The right half of a hot air gun's pistol grip meets the left half at x 0 (mm; y forwards from the gun's back, z up from the axis of its hot 32 mm barrel). Two 2.9 mm tapping screws come from the left at y/z 25.5/-41 and 14.5/-106 and end at x 5 and 9.5; the first also clamps a steel bracket, whose near face is at x -8.4 and whose floor lies on the grip at z -31.5. Two 2 mm pins enter 2.5 deep at -1/-80 and 30/-144. Centred on x 0 are a 6 mm tube (y 19) and a 5.8 mm tube (y 32.5) from above, an air fitting (y 5.5; 10 mm hexagon from z -130.5 to -127.5, M8 thread down to -138, then a 7 mm hose) and a 6.8 mm cord (y 19.5) that must not pull out. The tip takes 15 N at y 138; make 3,000 a year, for mains wiring.

It holds mains wiring close to a hot barrel, so the material is PA6 with 30% glass in a V0 grade, injection moulded. Walls are 2.2 mm with 1° of draft from the parting face. This half is 14 mm deep, for a slim 28 mm grip, and widens to 18.5 mm in the deck under the barrel.

The upper boss reaches 8.4 mm across the parting face, so the screw squeezes the bracket's steel and not a gap. Both pilots are blind, which keeps the screws' tips away from the hand. A small hole from outside cores the thick upper boss.

In the heel, two ribs shut in the fitting's hexagon, with 0.2 mm of play along its axis. The same ribs have a 5.4 mm passage for the 6.8 mm cord and pinch it by 0.7 mm a side. Below the thread the heel is hollowed to 9 mm, so the 7 mm hose can go right home on its barbs.

CAD program (FreeCAD, mm):

```python
"""Grip right."""

import math

import FreeCAD as App
import Part
from FreeCAD import Vector

CORD_D = 6.8
THREAD_D = 8
NUT_AF = 10
HEX_L = 3
SHANK_L = 7.5
LEADS_Y = 19
CONDUIT_D = 6
STUB_D = 5.8
STUB_Y = 32.5
BRACKET_W = 23
BRACKET_T = 1.5
LEG_GAP = 0.1
LEG_IN = BRACKET_W / 2 - 2 * BRACKET_T - LEG_GAP
GRIP_W, GRIP_WALL, DRAFT = 28, 2.2, 1  # two drafted halves that meet in a seam
DECK_W, DECK_TOP, DECK_H, DECK_BACK, DECK_FRONT, DECK_R = 37, -31.5, 9.5, -14.5, 55.5, 1.5
GRIP = [(DECK_BACK, DECK_TOP, 0), (-1.5, -51, 2), (-13, -88.5, 85), (11.5, -149, 21), (39.5, -152, 3), (43, -146.5, 4), (20.5, -120.5, 55), (25.5, -81.5, 48),
        (DECK_FRONT, DECK_TOP - DECK_H, 0), (DECK_FRONT, DECK_TOP, 0)]  # y, z, radius
UPPER_SCREW, LOWER_SCREW, GRIP_SCREW_L, GRIP_PILOT = (25.5, DECK_TOP - DECK_H), (14.5, -106), 19, 2.5  # from the left, into blind bosses
GRIP_SCREWS = [(UPPER_SCREW, GRIP_W / 2), (LOWER_SCREW, GRIP_SCREW_L / 2)]  # y, z, and how far from the parting face the head bears
GRIP_PINS = [(-1, -80), (30, -144)]
BOSS_D, BOSS_Y, BOSS_END, CORD_Y, HOSE_ROOM = 14, 5.5, -138, 19.5, 9
HEX_Z, RIB_T = BOSS_END + SHANK_L, 1.6


def rounded(corners, x, inset):
    """The lines and arcs, at x, of a polygon whose corners (y, z, radius) are rounded, drawn in by the inset."""
    stops = []
    for i, (y, z, r) in enumerate(corners):
        corner = Vector(x, y, z)
        back = (Vector(x, *corners[i - 1][:2]) - corner).normalize()
        ahead = (Vector(x, *corners[(i + 1) % len(corners)][:2]) - corner).normalize()
        half_angle = back.getAngle(ahead) / 2
        bisector = (back + ahead).normalize()
        turn = 1 if ahead.cross(back).x > 0 else -1  # -1 where the outline is hollow
        corner = corner + bisector * (turn * inset / math.sin(half_angle))
        if not r:
            stops.append([corner])
            continue
        r -= turn * inset
        reach = r / math.tan(half_angle)
        middle = corner + bisector * (r / math.sin(half_angle) - r)
        stops.append([corner + back * reach, middle, corner + ahead * reach])
    curves = []
    for i, stop in enumerate(stops):
        curves.append(Part.LineSegment(stops[i - 1][-1], stop[0]))
        if len(stop) == 3:
            curves.append(Part.Arc(*stop))
    return curves


def drafted(corners, inset, h):
    """A solid that rises from the parting face to x = h and narrows by the draft."""
    low = rounded(corners, 0, inset)
    high = rounded(corners, h, inset + h * math.tan(math.radians(DRAFT)))
    faces = [Part.Face(Part.Wire([c.toShape() for c in curves])) for curves in (low, high)]
    for a, b in zip(low, high):
        if isinstance(a, Part.LineSegment):
            side = Part.makePolygon([a.StartPoint, a.EndPoint, b.EndPoint, b.StartPoint, a.StartPoint])
            faces.append(Part.Face(side))
        else:
            arc = a.toShape()
            angle = math.degrees(arc.LastParameter - arc.FirstParameter)
            slope = Part.LineSegment(a.StartPoint, b.StartPoint).toShape()
            faces.append(slope.revolve(arc.Curve.Center, arc.Curve.Axis, angle))
    return Part.makeSolid(Part.Shell(faces))


def grip_body(inset=0):
    """Half of the grip, to +x of its parting face; with an inset, the room inside it."""
    slant = DECK_BACK + DECK_H * (GRIP[1][0] - DECK_BACK) / (DECK_TOP - GRIP[1][1])
    deck = [GRIP[0], (slant, DECK_TOP - DECK_H, 0), *GRIP[-2:]]
    parts = [drafted(corners, inset, width / 2 - inset) for corners, width in ((GRIP, GRIP_W), (deck, DECK_W))]
    body = parts[0].fuse(parts[1]).removeSplitter()
    if not inset:
        # the deck's outer top edge
        edge = max(body.Edges, key=lambda e: e.CenterOfMass.x + e.CenterOfMass.z)
        body = body.makeFillet(DECK_R, [edge])
    r = BOSS_D / 2 - inset
    boss = Part.makeCylinder(r, 42 - inset, Vector(0, 0, 0), Vector(0, 0, 1), 180)
    boss = boss.rotated(Vector(0, 0, 0), Vector(0, 0, 1), -90).translated(Vector(0, BOSS_Y, BOSS_END + inset))
    return body.fuse(boss).removeSplitter()


def post(d, h, x, at):
    """A drafted post that rises along +x from (x, *at)."""
    return Part.makeCone(d / 2, d / 2 + h * math.tan(math.radians(DRAFT)), h, Vector(x, *at), Vector(1, 0, 0))


def rib(width, thickness, h, y, z):
    """A sharp-cornered rib, centred on (y, z), that widens along +x by half the draft."""
    growth = 2 * h * math.tan(math.radians(DRAFT / 2))
    sections = []
    for x, w, t in ((0, width, thickness), (h, width + growth, thickness + growth)):
        points = [Vector(x, y + i * w / 2, z + j * t / 2) for i, j in ((-1, -1), (1, -1), (1, 1), (-1, 1))]
        sections.append(Part.makePolygon(points + points[:1]))
    return Part.makeLoft(sections, True, True)


def bore(r, y, z, h):
    """A cylinder that rises from z."""
    return Part.makeCylinder(r, h, Vector(0, y, z + h), Vector(0, 0, -1))


floor = GRIP_W / 2 - GRIP_WALL

# bosses and ribs
inside = post(6.4, DECK_W / 2, 0, LOWER_SCREW)
for at in GRIP_PINS:
    inside = inside.fuse(post(4.4, floor + 1, 0, at))
inside = inside.fuse(post(5.8, DECK_W, -LEG_IN, UPPER_SCREW))
for end in (-1, 1):  # two ribs shut in the fitting's hexagon and pinch the cord
    z = HEX_Z + HEX_L / 2 + 0.1 + end * (HEX_L + RIB_T + 0.1) / 2
    inside = inside.fuse(rib(2 * GRIP_W, RIB_T - 0.1, floor + 1, CORD_Y, z))
# the wall behind the heel's hollow
inside = inside.fuse(
    rib(HOSE_ROOM + 2 * GRIP_WALL, 2 * SHANK_L, floor + 1, BOSS_Y, BOSS_END + GRIP_WALL - SHANK_L)
)

half = grip_body().cut(grip_body(GRIP_WALL).cut(inside))
# this boss reaches across, and clamps the bracket's wings to the left half
half = half.fuse(post(5.8, LEG_IN + 1, -LEG_IN, UPPER_SCREW)).removeSplitter()
for at, seat in GRIP_SCREWS:
    r = GRIP_PILOT / 2 - 0.1
    pilot = Part.makeCone(
        r,
        r + GRIP_SCREW_L * math.tan(math.radians(DRAFT / 2)),
        GRIP_SCREW_L,
        Vector(GRIP_SCREW_L - seat + 1, *at),
        Vector(-1, 0, 0),
    )
    half = half.cut(pilot)
# the small hole that cores out the upper boss
half = half.cut(post(2 * 1.3, DECK_W / 2, GRIP_W / 4, UPPER_SCREW))
for at in GRIP_PINS:
    half = half.cut(Part.makeCylinder(1.1, 3, Vector(0, *at), Vector(1, 0, 0)))
for y, d in ((LEADS_Y, CONDUIT_D), (STUB_Y, STUB_D)):
    half = half.cut(bore(d / 2 + 0.3, y, DECK_TOP - GRIP_WALL - 0.5, 2 * GRIP_WALL + 1))
half = half.cut(bore(THREAD_D / 2 + 0.1, BOSS_Y, HEX_Z - SHANK_L, 2 * SHANK_L))
hex_r = (NUT_AF + 0.3) / math.cos(math.pi / 6) / 2
points = [
    Vector(hex_r * math.cos(i * math.pi / 3), BOSS_Y + hex_r * math.sin(i * math.pi / 3), HEX_Z) for i in range(6)
]
half = half.cut(Part.Face(Part.makePolygon(points + points[:1])).extrude(Vector(0, 0, HEX_L + 0.2)))
# the heel is hollowed, so that the hose goes right home on its barbs
half = half.cut(bore(HOSE_ROOM / 2, BOSS_Y, BOSS_END - 2 * SHANK_L, 2 * SHANK_L))
half = half.cut(bore(CORD_D / 2 - 0.7, CORD_Y, HEX_Z - SHANK_L, 2 * SHANK_L))
half = half.cut(bore(CORD_D / 2 + 0.1, CORD_Y, BOSS_END - 2 * SHANK_L, 2 * SHANK_L))

result = half.removeSplitter()
Part.show(result)
```
